A rover wheel's tyre is filled through a valve in the wheel's inner disc, where a hand can reach it, but the tyre sits on the outside of the drum. We need the piece that leads the air across. The valve's 8 mm hole goes through the disc 185 mm from the wheel's axis. The drum's inner radius is 237 mm and its wall is 3 mm. A 6.6 mm radial hole in it lies in line with the valve, 9.5 mm above the disc's inside face. Disc and drum are aluminium and are already welded to each other. Pressure is 0.5 bar, and it has to hold through a season at −35 °C in wet snow, with the wheel turning at up to 13 rpm. Stay within 50 mm of the disc, because a fixed cable passes beyond that. Four are needed a year.

A hose with two fittings would give two joints that can leak or shake loose in a turning wheel. I use one solid block of 6061-T6, seal-welded to disc and drum, with the passage drilled inside it.

The block is milled from 19 mm plate, so its mid-height is the 9.5 mm at which the drum's hole lies. It is 28 mm wide and starts 14 mm inside the valve's centre, which leaves metal all round the hole for the weld. Its outer end is cut to a radius of 236.8 mm and lies against the drum with a small gap for fitting.

A 9 mm blind hole rises 14 mm from the disc, over the valve, and leaves a 5 mm roof. A 6.6 mm hole drilled from the curved end meets it. Both holes open only onto faces that the welds enclose, so no plug is needed.

The lower edge of the curved end stands in the corner where the disc meets the drum. A sharp edge does not seal there: a weld bead in that corner keeps the block off its seats, and without one, air gets past the block's welds through the 0.15 mm gap round the disc's rim. So I give that edge a chamfer of 5 mm at 45°, which ends 1.2 mm short of the 6.6 mm hole. The corner gets a 3 mm fillet weld under it, laid before the block goes in and run 20 mm past it on both sides. The chamfer clears this bead by 1.5 mm, and the block's side welds then close the chamfer's ends onto it.

The model, in FreeCAD:

```python
"""Air block. Seal-welded to the inner disc and the drum; it leads the air from the valve into the tyre.

z runs along the wheel's axis from the tyre's middle; the disc's inside face lies at z = -138.47.
"""

import math

import FreeCAD as App
import Part
from FreeCAD import Vector

T3 = 3.04
T10 = 9.53
T19 = 19.05
WELD_PLAY = 0.3  # of what goes into a welded piece
WELD_ROOM = 5  # chamfer over the 3 mm fillet weld that seals the corner of disc and drum
DRUM_R = 240
INNER_DISC_Z = -148
VALVE_R = 185
AIR_D = 6.6
AIR_Z = INNER_DISC_Z + T10 + T19 / 2

seat = INNER_DISC_Z + T10
inner_x = VALVE_R - 14
outer_r = DRUM_R - T3 - WELD_PLAY / 2
corner_x = math.sqrt(outer_r**2 - 14**2)

# block with its outer end curved to the drum
sides = Part.makePolygon([
    Vector(corner_x, 14, seat),
    Vector(inner_x, 14, seat),
    Vector(inner_x, -14, seat),
    Vector(corner_x, -14, seat),
])
end = Part.Arc(Vector(corner_x, -14, seat), Vector(outer_r, 0, seat), Vector(corner_x, 14, seat))
part = Part.Face(Part.Wire(sides.Edges + [end.toShape()])).extrude(Vector(0, 0, T19))

# upright edges at the inner end
corners = [e for e in part.Edges
           if abs(e.CenterOfMass.x - inner_x) < 0.01 and abs(e.CenterOfMass.y) > 13.9]
part = part.makeFillet(2, corners)

# curved edge between disc and drum
weld_edge = [e for e in part.Edges
             if e.CenterOfMass.x > corner_x and abs(e.CenterOfMass.z - seat) < 0.01]
part = part.makeChamfer(WELD_ROOM, weld_edge)

valve_hole = Part.makeCylinder(9 / 2, AIR_Z + 4.5 - seat, Vector(VALVE_R, 0, seat))
air_hole = Part.makeCylinder(AIR_D / 2, DRUM_R - VALVE_R, Vector(DRUM_R, 0, AIR_Z), Vector(-1, 0, 0))
part = part.cut(valve_hole).cut(air_hole)

result = part.removeSplitter()
Part.show(result)
```
